An outdoor transformer substation is lifted from a lorry by its base, 2,800 mm long, 1,000 deep and 140 high on soles 15 thick, and this part is the base's long side member, one at the front and one at the rear, joined at the corners by end members of the same height, 400 a year. From the left end, lifting lugs with pads 86 wide and 90 high sit on its outer face at 120 and 2,680, the tank's two bearers join its inner side at 1,055 and 1,875, and six M8 bolts come down from above at 150, 450, 1,150, 1,650, 2,350 and 2,650, all 47 in from the outer face. The lift is 54 kN, shared by four lugs; the tank's middle lies 560 back from the front, so the rear member carries 54 × 0.56 = 30 kN, and both stand in the weather.

The member has to span 2,560 mm between its lugs, offer them a flat face and take bolts from above. Rolled S235 channel, 140 × 60 × 8, does this with a saw and a drill. Its back faces outward for the lug pads, and the bearers reach in between its flanges.

If all 30 kN comes through the two tank bearers, the left lug carries 14.2 kN and the bending is 14.2 × 0.935 = 13.3 kN·m. With a bolt hole taken out of the flange the section modulus is 71,600 mm³, so the stress is 186 MPa, under the steel's 235.

Both ends are mitred at 45°, so that the end members meet it in a closed corner. The six M8 threads go straight into the top flange, whose 8 mm give one diameter of thread. They leave 9 mm of metal to the flange's edge.

The part in CadQuery (millimetres):

```python
"""Long channel. x = 0 is the middle of its length, 1,400 from the left end, and z = 0 the middle of its height."""

import cadquery as cq

LENGTH = 2800
CHANNEL_H, CHANNEL_W, CHANNEL_T = 140, 60, 8  # rolled channel has a square heel, not a round one
TUBE_D = 30
CLEAT_X = (150, 450, 1150, 1650, 2350, 2650)
CLEAT_HOLE = 17

tapped = [(x - LENGTH / 2, TUBE_D + CLEAT_HOLE) for x in CLEAT_X]
half = LENGTH / 2

# Channel along x, its back on y = 0 and its flanges toward +y, mitred at both ends
side = (
    cq.Workplane("XY")
    .polyline([(-half, 0), (half, 0), (half - CHANNEL_W, CHANNEL_W), (CHANNEL_W - half, CHANNEL_W)])
    .close()
    .extrude(CHANNEL_H / 2, both=True)
)
inside = (
    cq.Workplane("XY", origin=(0, CHANNEL_T, 0))
    .box(LENGTH, CHANNEL_W, CHANNEL_H - 2 * CHANNEL_T, centered=(True, False, True))
)

# Tapped holes go through the upper flange only
holes = cq.Workplane("XY").pushPoints(tapped).circle(8 / 2).extrude(CHANNEL_H)

result = side.cut(inside).cut(holes)
```
